Cooling air for the right-hand end of a compressor pump comes from this part, which draws it in through an end guard and drives it past a hot cylinder and the motor's windings at 2,650 rpm. Seen from outside, facing that guard, the shaft turns anticlockwise. It sits on the shaft's last 15 mm, 12 mm in diameter with a flat 5 mm from the axis along the last 13 mm, and an M5 screw in the shaft's end can hold it. The housing round it has a 61 mm radius; measured from the shaft's end, a counterweight turns 24 mm inboard, and the guard's inside is 15 mm outboard at the middle and 8 mm near the rim. Yearly need: 30,000.

Glass-filled nylon, PA6-GF30, is light and stands the warmth of the shaft and housing. At 110 mm across, the blades clear the housing by about 6 mm, and their tips run at 15 m/s.

The seven blades are 2 mm thick and pitched at 24°. At the tips each covers about 36° of the circle, out of 51° available. Seen along the shaft they therefore never overlap, and a plain two-part mould forms them without slides.

The bore is D-shaped, with 0.15 mm of clearance all round at its mouth, which 0.6° of draft narrows to about 0.01 mm at the end wall, so the shaft's flat drives the fan and the screw only has to hold it on. A 2.5 mm end wall with a 5.5 mm hole takes that screw. The 40 mm hub is hollowed between its bore and its rim, which keeps the walls even and avoids sink marks.

CAD program (CadQuery, mm):

```python
"""Right fan. Z runs outward along the shaft, whose end is at z = 6.

CYLINDER_X, MAIN_X, CRANK_X, FAN_X, SHAFT_END and FAN_MID count from the pump's middle.
"""

import cadquery as cq

CYLINDER_X = 96
EYE_W = 14
MAIN_X = 68
CRANK_X = CYLINDER_X - EYE_W / 2
FAN_X = 128
SHAFT_END = 143
SHAFT_STEPS = [(25.04, MAIN_X), (20.01, CRANK_X - 1), (15.97, FAN_X), (12, SHAFT_END)]  # diameter, where it ends
FAN_FLAT = 5
FAN_R = 55
FAN_BLADES = 7
FAN_PITCH = 24

FAN_MID = 137
BLADE = [(17, -5), (FAN_R - 2.5, -17), (FAN_R, 0), (FAN_R - 2.5, 17), (17, 5)]


def blade(hand, low, high):
    """What lies between two heights above a blade's middle plane, inside its plan."""
    plan = (
        cq.Workplane("XY", origin=(0, 0, -30))
        .polyline(BLADE)
        .close()
        .extrude(60)
        .edges("|Z")
        .edges("<Y or >Y")
        .fillet(3)
        .edges("|Z")
        .edges(">X")
        .fillet(30)
    )
    slab = (
        cq.Workplane("XY", origin=(0, 0, low))
        .rect(200, 200)
        .extrude(high - low)
        .rotate((0, 0, 0), (1, 0, 0), hand * FAN_PITCH)
    )
    return plan.intersect(slab)


hand = 1

low, end = FAN_X + 2 - FAN_MID, SHAFT_END - FAN_MID

hub = (
    cq.Workplane("XZ")
    .polyline([(0, low), (19.8, low), (20, 0), (19.8, end + 2.5), (0, end + 2.5)])
    .close()
    .revolve(360, (0, 0, 0), (0, 1, 0))
    .faces(">Z")
    .edges()
    .fillet(2)
)

pocket = (
    cq.Workplane("XZ")
    .polyline([(8.3, low), (17.8, low), (17.5, end), (8.6, end)])
    .close()
    .revolve(360, (0, 0, 0), (0, 1, 0))
    .faces(">Z")
    .edges()
    .fillet(1)
)

# the flat drives it
flat = (
    cq.Workplane("XY", origin=(0, 0, low))
    .center(0, 10 - FAN_FLAT - 0.15)
    .rect(20, 20)
    .extrude(end - low, taper=0.6)
)
bore = (
    cq.Workplane("XY", origin=(0, 0, low))
    .circle((SHAFT_STEPS[3][0] + 0.3) / 2)
    .extrude(end - low, taper=0.6)
    .intersect(flat)
)

screw_hole = cq.Workplane("XY").circle(5.5 / 2).extrude(10)

fan = hub
one_blade = blade(hand, -1, 1)
for k in range(FAN_BLADES):
    fan = fan.union(one_blade.rotate((0, 0, 0), (0, 0, 1), 360 * k / FAN_BLADES))

result = fan.cut(pocket).cut(bore).cut(screw_hole)
```
